- Two of these a year clamp a lander's battery between them, one at each end of the stack.
- The stack: eight flat cells, each 150 × 200 × 11 mm and 0.7 kg, laid face to face.
- Datum: the middle of the cell's face, x along the 150 mm side.
- Four long M6 screws pass both plates at x = ±85, y = ±75 and go into the panel behind.
- Launch pulls the stack along y at 6 g, about 330 N. Friction under the clamping must hold it; take a coefficient of 0.3.
- The nearest wall is 140 mm from the middle, along x.
- The cells' tabs leave past the edge at y = +100 and must stay free.
- Vacuum; mass matters.

Holding 330 N by friction at 0.3 takes about 1.1 kN of clamping. The screws stand outside the cells, so the plate works as a beam 170 mm long between two rows of screws.

It is 190 × 200 mm. That spans the whole cell face and leaves 10 mm of metal beyond each screw's centre. It ends level with the cells at the tab side.

Two 96 × 36 mm windows save mass. Across them 128 mm of width remains, and the middle sees about 26 N m. At 4.76 mm thickness that is 54 MPa, against some 190 MPa yield for aluminium 5052-H32.

Corners are rounded at 15 mm outside and 6 mm in the windows. The screw holes are a plain 6.6 mm, since the threads are in the panel. The same plate fits both ends. It is flat and cut by laser in one go.

The part in build123d (millimetres):

```python
"""Battery plate."""

from build123d import *

UNDER = (Align.CENTER, Align.CENTER, Align.MAX)
CLEAR = {3: 3.4, 4: 4.5, 6: 6.6, 8: 9}  # clearance holes
PACK_T = 4.76
PACK_PLATE = (190, 200)
PACK_BOLTS = (170, 150)


def corners(length, width, x=0, y=0):
    return [(x + i * length / 2, y + j * width / 2) for i, j in ((-1, -1), (1, -1), (1, 1), (-1, 1))]


def area(loop):
    return sum(a[0] * b[1] - a[1] * b[0] for a, b in zip(loop, loop[1:] + loop[:1])) / 2


def outline(points, r=0):
    """A polygon, with round corners if r is given."""
    with BuildSketch() as sketch:
        Polygon(*(points if area(points) > 0 else points[::-1]), align=None)
        if r:
            fillet(sketch.vertices(), r)
    return sketch.sketch


def holes(spots, d, depth=200, z=100):
    """Cuts holes from height z downward."""
    bores([Location((*s, z)) for s in spots], d, depth)


def bores(places, d, depth):
    """Cuts a hole against the z of each place."""
    if places:
        with Locations(*places):
            Cylinder(d / 2, depth, align=UNDER, mode=Mode.SUBTRACT)


with BuildPart() as part:
    extrude(outline(corners(*PACK_PLATE), 15), PACK_T)
    for y in (-32, 32):
        extrude(outline(corners(96, 36, 0, y), 6), PACK_T, mode=Mode.SUBTRACT)
    holes(corners(*PACK_BOLTS), CLEAR[6])

result = part.part
```
